An M8 x 1 inductive switch, 50 mm long, counts the turns of a 28 mm spindle and needs a rigid stand. From the spindle axis and the top of the 5 mm mounting flange, the switch points radially inward at 49 mm height, with its tip at 15 mm radius, through a 9 mm hole in a nut flange of 60 mm diameter that spans 39 to 63 mm in height; the stand is held from below by two M3 screws at 36 mm radius, 15 mm apart across the switch's direction. The 1 mm sensing gap must be adjustable and must stay put when someone tugs the cable with 20 N. Two a year, in damp air.

A straight piece of flat bar does this job: 22 x 10 mm aluminium, sawn to 66 mm, with the foot faced square and the holes drilled in a jig.

Centred on the screws at 36 mm radius, its inner face lies at 31 mm and clears the nut flange by 1 mm.

The switch screws straight through the 10 mm thickness. Its own M8 x 1 thread sets the gap, 1 mm per turn, and a lock nut outside holds it, so no bracket or slot is needed.

Two M3 threads, 9 mm deep, take the screws from below. A 20 N tug at 49 mm height bends the post by less than 0.01 mm, which the 1 mm gap does not notice.

CAD program (CadQuery, mm):

```python
"""Sensor post. The origin is the middle of its foot, on the mounting flange and 36 from the spindle's axis; x points away from the spindle."""

import cadquery as cq

plate_t = 12
plate_z = 158
plate_top = plate_z + plate_t
drum_h = 35
drum_gap = 1
drum_top = plate_top + drum_gap + drum_h
column_h = 144
arm_z = drum_top + column_h
arm_h = 70
deck_t = 5
mount_t = 10
mount_w = 22
mount_screw = 7.5
turn_post_h = 66
turn_sensor_z = 474

turn_post_z = arm_z + arm_h + deck_t
turn_post_tap = 8  # M8x1, right through
turn_post_screw = 3  # M3, tapped from below
screw_pitch = 0.5
screw_depth = 9
screw_places = [(0, y) for y in (-mount_screw, mount_screw)]

sensor_hole = (
    cq.Workplane("YZ", origin=(0, 0, turn_sensor_z - turn_post_z))
    .circle(turn_post_tap / 2)
    .extrude(mount_t, both=True)
)

post = (
    cq.Workplane("XY")
    .box(mount_t, mount_w, turn_post_h, centered=(True, True, False))
    .cut(sensor_hole)
)

# threads, then the core holes that run on past them
threads = (
    cq.Workplane("XY")
    .pushPoints(screw_places)
    .circle(turn_post_screw / 2)
    .extrude(screw_depth)
)
cores = (
    cq.Workplane("XY")
    .pushPoints(screw_places)
    .circle((turn_post_screw - screw_pitch) / 2)
    .extrude(screw_depth + 3 * screw_pitch)
)

result = post.cut(threads).cut(cores)
```
